The arm and leg joints of a demolition robot swing slowly, under heavy load and in concrete dust. Each turns on a hardened pin of 39.94 mm that passes through a steel hub with a bore of 48. One bearing piece goes into each end of the hub. The shortest hub is 130 long, and grease enters at its middle and needs room there. The cheeks of the outer link stand 3 mm from the hub's end faces and must not rub on them; they are 64 or more across. At a stalled cylinder one bearing carries about 80 kN. It must be replaceable in a workshop. Need: 3,300 a year.

I want the bearing to wear before the pin does, so it is phosphor bronze against hardened steel, greased. It is turned from cast tube, which wastes little of the bore.

A length of 35 in the hub plus the flange gives about 36 mm of bearing once the edges are broken: 80 kN / (40 x 36) = 56 MPa. In the shortest hub two of them leave 60 mm between for grease.

The flange, 62 across and 2.5 thick, fills the gap to the cheek but for 0.5, and takes side thrust. The outside is 48.07, a press fit. The bore is turned to 40.06 and closes to 40 when pressed in, which leaves 0.06 on the pin. A 1.5 mm lead at the inner end starts it straight.

CAD program (CadQuery, mm):

```python
"""Bush."""

import cadquery as cq

PIN_D = 40
HUB_BORE = 48
BUSH_L, BUSH_FLANGE_D, BUSH_FLANGE, BUSH_TIGHT = 35, 62, 2.5, 0.07
BUSH_BORE = PIN_D + 0.06  # closes to 40 when the bush is pressed in

bore, seat, flange = BUSH_BORE / 2, (HUB_BORE + BUSH_TIGHT) / 2, BUSH_FLANGE_D / 2

# half section (radius, z), turned about z
result = (
    cq.Workplane("XZ")
    .polyline([
        (bore + 0.5, -BUSH_L),
        (seat - 0.5, -BUSH_L),
        (seat, 1.5 - BUSH_L),
        (seat, 0),
        (flange, 0),
        (flange, BUSH_FLANGE),
        (bore + 0.8, BUSH_FLANGE),
        (bore, BUSH_FLANGE - 0.8),
        (bore, 0.5 - BUSH_L),
    ])
    .close()
    .revolve(360, (0, 0, 0), (0, 1, 0))
)
```
